A motor spindle cools itself with a fan on the rear end of its shaft. The fan draws air from behind and throws it outward.

From the shaft's shoulder, rearward:
- Shaft stub: 10 mm round with two flats 8 mm apart, 6 mm long, with an M4 screw and a 12 mm washer in its end.
- Fixed plate at 10 mm, with a 38 mm air inlet on the axis.
- Fixed lead channel, 29.2 mm from the axis at its nearest.
- A nut on the shaft ends 0.5 mm in front of the shoulder.

Duty: 24,000 rpm in either sense, about 11 l/s wanted. It comes off for bearing changes and must return to the same centre. Moulds open and shut without slides. 3,000 a year.

Curved blades would suit one sense of turning only, so I use nine straight radial ones. At 3,000 a year a simple two-part mould pays, and plate, hub and blades all draw one way, the hub and blades with 1 degree of draft.

The fan is 56 mm across, which leaves 1.2 mm to the lead channel. With a 2 mm plate and 7 mm blades it is 9 mm deep and runs 1 mm off the fixed plate, so little air slips back over the blades.

The rim moves at 70 m/s. A free ring there would see 1,360 kg/m³ x 70² = 6.7 MPa before the blades' pull, modest for PA6-GF30. The blades are 1.6 mm thick with 0.6 mm root fillets.

The hole is 9.95 mm on a 10 mm stub, so the press fit recentres the fan, and its flats drive it. The hub is 6 mm long, level with the stub, so the washer draws up against steel and does not crush plastic.

CAD program (FreeCAD, mm):

```python
"""Fan. Radial blades, so that it blows in both senses of turning.

The shaft's shoulder is at z = 0, and rearward is -z.
"""

import math

import FreeCAD as App
import Part
from FreeCAD import Vector

FAN_FIT = 0.05
FAN_SEAT_D = 10
FAN_SEAT_AF = 8
FAN_HUB_L = 6
FAN_D, FAN_PLATE, FAN_HUB_D, FAN_L, BLADES, BLADE_T, BLADE_FROM, BLADE_ROOT = 56, 2, 15, 9, 9, 1.6, 11, 0.6
DRAFT = 1


def double_d(d, across, length):
    section = Part.makeCylinder(d / 2, length)
    return section.common(Part.makeBox(across, 2 * d, length, Vector(-across / 2, -d, 0)))


def blade_section(z, inset):
    x0, x1 = BLADE_FROM + inset, FAN_D / 2 - 0.8 - inset
    y = BLADE_T / 2 - inset
    return Part.makePolygon([
        Vector(x0, -y, z), Vector(x1, -y, z), Vector(x1, y, z), Vector(x0, y, z), Vector(x0, -y, z),
    ])


slope = math.tan(math.radians(DRAFT))
down = Vector(0, 0, -1)

plate = Part.makeCylinder(FAN_D / 2, FAN_PLATE, Vector(0, 0, -FAN_PLATE))

hub_h = FAN_HUB_L - FAN_PLATE
hub = Part.makeCone(FAN_HUB_D / 2, FAN_HUB_D / 2 - hub_h * slope, hub_h, Vector(0, 0, -FAN_PLATE), down)

blade = Part.makeLoft(
    [blade_section(-FAN_PLATE, 0), blade_section(-FAN_L, (FAN_L - FAN_PLATE) * slope)], True, True
)
blades = [blade.rotated(Vector(0, 0, 0), Vector(0, 0, 1), i * 360 / BLADES) for i in range(BLADES)]

fan = plate.multiFuse([hub] + blades).removeSplitter()

# roots of the hub and the blades, without the rim of the plate
roots = [
    e for e in fan.Edges
    if abs(e.CenterOfMass.z + FAN_PLATE) < 1e-3 and e.BoundBox.XLength < FAN_D / 2
]
fan = fan.makeFillet(BLADE_ROOT, roots)

seat = double_d(FAN_SEAT_D - FAN_FIT, FAN_SEAT_AF, FAN_HUB_L)
seat.translate(Vector(0, 0, -FAN_HUB_L))
fan = fan.cut(seat)

result = fan
Part.show(result)
```
